A lamp lights the inside of our fume cabinet through a glass window in the roof. We need the piece that holds the glass down and carries the lamp. Datum: centre of the window on the roof's upper face.

- Roof: 10 mm polypropylene with an opening of 620 x 70.
- Glass: 644 x 94 x 4, square corners. It lies on a foam gasket that runs 5 mm outside the opening, 4 wide, pressing back with about 25 kPa. The glass must end up 0.25 above the roof, never touching it.
- Lamp: 0.65 kg, with a light case of 610 x 70 and two 3.5 mm screws at x ±330, y 0, which go on into the roof.
- Free roof area: 800 long, and 100 to the front and rear of the centre.

The window comes off now and then for cleaning. Solvent vapour below, room air above. 30 a year.

Gasket and glass set the section. A frame of 6 mm polypropylene sheet, 690 x 130 mm, is routed with a rebate 4.25 mm deep. When the frame sits flat on the roof, the 4 mm glass is held exactly 0.25 mm above it, however hard the screws are driven.

The rebate is 648 x 98 mm, 2 mm larger than the glass on each side. Its corner radii are 3 mm, which lets the glass lie 1.1 mm off centre both ways. Radii of 6 mm would use up most of that room: the square corners would clear them by only 0.3 mm, and foul them if the glass lay 0.25 mm off centre both ways or were cut 0.5 mm too large. The opening matches the roof's 620 x 70 mm, so a lip 1.75 mm thick covers 12 mm of the glass all round.

The gasket pushes with about 1,420 x 4 mm² x 0.025 MPa = 142 N. Eight screws along the long sides and the two lamp screws share it, 14 N each. On the lip that is 0.1 N per mm at up to 9 mm, or 1.8 MPa. All ten holes are 4 mm, clearance for 3.5 mm screws.

The part in OpenSCAD (millimetres):

```openscad
// Window frame. Holds the glass down on its gasket, and carries the lamp.

$fn = 96;

ROUTED_R = 3;  // the rebate's corners: at 6 they could foul the glass's square ones
LAMP_HOLE = [620, 70];
LAMP_WINDOW = [644, 94];
WINDOW_T = 4;
WINDOW_FRAME = [690, 130];
WINDOW_FRAME_T = 6;
WINDOW_FLOAT = 0.25;
WINDOW_SCREWS = [for (x = [-300, -100, 100, 300], y = [-56, 56]) [x, y]];
LAMP_SCREWS = [[-330, 0], [330, 0]];
SCREW_CLEAR = 4;  // clearance hole for a 3.5 screw
GLAZING_ROOM = 2;
eps = 0.01;

module holes(points, d, z0, z1) {
    for (p = points)
        translate([p[0], p[1], z0 - eps])
            cylinder(d = d, h = z1 - z0 + 2 * eps);
}

module pad(size, z0, z1, r) {
    translate([0, 0, z0])
        linear_extrude(z1 - z0)
            offset(r = r)
                square([size[0] - 2 * r, size[1] - 2 * r], center = true);
}

difference() {
    pad(WINDOW_FRAME, 0, WINDOW_FRAME_T, r = 8);
    pad([for (size = LAMP_WINDOW) size + 2 * GLAZING_ROOM], -eps, WINDOW_T + WINDOW_FLOAT, r = ROUTED_R);
    pad(LAMP_HOLE, -eps, WINDOW_FRAME_T + eps, r = 10);
    holes(concat(WINDOW_SCREWS, LAMP_SCREWS), SCREW_CLEAR, 0, WINDOW_FRAME_T);
}
```
